During the making of a glass insulator, a 0.25 kg steel pin stands upright in an upturned glass bore while mortar is vibrated in round it, and this piece lies between the pin's end and the glass. The bore's floor is flat over a diameter of 23 mm; the pin's end, on the same axis, is a dome of 45 mm radius whose top must finish 1.6 mm from the floor. In service the line pulls the pin away from the floor, so the piece carries only the pin's weight and the vibration, yet it must go on keeping steel off glass from -60 to +50 °C, at 300,000 insulators a year.

With so little load, a plain disc of bitumen-filled felt does the job. It is die-cut from 2 mm sheet, and the bitumen keeps it from drawing water out of the fresh mortar.

The thickness follows from the finished gap. Under the top of the dome the felt is squeezed from 2 to 1.6 mm, which is a fifth.

The dome also sets the diameter. At 6 mm from the axis it has fallen back by 45 - √(45² - 6²) = 0.4 mm, so there the gap is exactly the felt's free 2 mm. A disc of 12 mm is therefore touched right out to its edge, and a larger one would only take room from the mortar. It lies well inside the 23 mm flat, so it needs no exact placing.

CAD program (OpenSCAD, mm):

```openscad
// Pin pad.

$fn = 96;

pad_r = 6;
pad_t = 2;

cylinder(r = pad_r, h = pad_t);
```
